The hub closes the middle of a centrifuge rotor, takes its drive and carries the knob that shuts its lid. Heights are from the underside of the drive head.

Below it, the rotor's sleeve has a 45.98 mm spigot up to height 37.1 and four M4 threads at 30 mm radius. The hub must press on the rotor body's web at height 34, which starts at radius 34. The lid's inner skirt comes down at radius 39.5.

The drive head and its screws reach height 46.8 inside the hub. Two 4 mm pins with 60 degree points stand opposite each other at 11.5 mm radius, their tips at heights 56 and 59. They must find a place whichever way the rotor is put on, and carry 1 N m.

A 9 mm release rod slides through the middle. The knob has an M16 x 2 internal thread. It starts at height 60 and must stop on the hub at 73.5.

16,000 rpm, autoclave at 121 °C, 3,000 a year.

The pins arrive at any angle, so the underside must lead them in everywhere. Ten 4.3 mm holes stand 7.1 mm apart, and each has an 8 mm funnel of 60 degrees. The funnels overlap in sharp ridges and leave no flat for a point to stand on. Eight holes would be 8.8 mm apart and leave flats of 0.8 mm. The number is even because the pins stand opposite each other.

The ceiling is 9 mm thick, so the holes run on straight above their funnels, and even the shorter pin stands in them with 2 mm of its full diameter.

A 6 mm flange, 38 mm in radius, clamps the body's web and stays 1.5 mm inside the lid's skirt. The 46 mm bore centres on the sleeve.

The M16 post ends at height 73.5 as the knob's stop. A 3 mm undercut at its foot lets the thread run out, and leaves a 1.9 mm wall round the rod's bore.

It is turned from 303 stainless for steam and spills, then drilled.

The model, in build123d:

```python
"""Rotor hub. The funnels of its drive holes meet in sharp ridges, and leave no flat for a pin to stand on."""

from math import cos, radians, sin
from build123d import *

CLEAR = {3: 3.4, 4: 4.5, 5: 5.5, 6: 6.6}


def polar(r, angle):
    return r * cos(radians(angle)), r * sin(radians(angle))


PIVOT_R = 11.5
PIVOT_ANGLE = -10
PIN_POINT = 30
WEB_TOP = 34
BORE_R = 23
FLANGE_R = 38
HUB_SCREWS = [polar(30, a) for a in range(45, 360, 90)]
HUB_CEILING, HUB_SHOULDER, HUB_TOP, DRIVE_HOLES, DRIVE_HOLE_D, FUNNEL_D = 47.5, 56.5, 73.5, 10, 4.3, 8
THREAD_D, THREAD_PITCH = 16, 2
ROD_D = 9


def outline(points):
    """A face through corners (u, v) or (u, v, radius)."""
    with BuildSketch() as s:
        with BuildLine():
            Polyline(*[p[:2] for p in points], close=True)
        make_face()
        for u, v, r in (p for p in points if len(p) == 3):
            fillet(s.vertices().sort_by_distance((u, v, 0))[0], r)
    return s.sketch


def turned(profile):
    with BuildPart() as p:
        with BuildSketch(Plane.XZ):
            add(outline(profile))
        revolve(axis=Axis.Z)
    return p.part


def facing(point, way):
    return Location(Plane(point, z_dir=way))


HUB_FLANGE, HUB_RELIEF = WEB_TOP + 6, (THREAD_D / 2 - 1.5, HUB_SHOULDER + 1.5 * THREAD_PITCH)
HUB_OUT = [(THREAD_D / 2 - 1.3, HUB_TOP), (THREAD_D / 2, HUB_TOP - 1.3), (THREAD_D / 2, HUB_SHOULDER), (25, HUB_SHOULDER), (26, HUB_SHOULDER - 1), (26, HUB_FLANGE),
           (FLANGE_R - 0.5, HUB_FLANGE), (FLANGE_R, HUB_FLANGE - 0.5), (FLANGE_R, WEB_TOP)]
HUB_BORE = [(BORE_R, WEB_TOP), (BORE_R, HUB_CEILING), (ROD_D / 2 + 0.1, HUB_CEILING)]
DRIVE_PLACES = [polar(PIVOT_R, PIVOT_ANGLE + 360 / DRIVE_HOLES * k) for k in range(DRIVE_HOLES)]

with BuildPart() as p:
    add(turned([*HUB_OUT, *HUB_BORE, (HUB_BORE[-1][0], HUB_TOP)]))
    add(turned([(HUB_RELIEF[0], HUB_SHOULDER), (THREAD_D, HUB_SHOULDER), (THREAD_D, HUB_RELIEF[1]), HUB_RELIEF]), mode=Mode.SUBTRACT)
    with Locations(*HUB_SCREWS):
        Hole(CLEAR[4] / 2)
    with Locations(*[facing((*at, HUB_CEILING), (0, 0, -1)) for at in DRIVE_PLACES]):
        CounterSinkHole(DRIVE_HOLE_D / 2, FUNNEL_D / 2, HUB_SHOULDER - HUB_CEILING + 1, 2 * PIN_POINT)

result = p.part
```
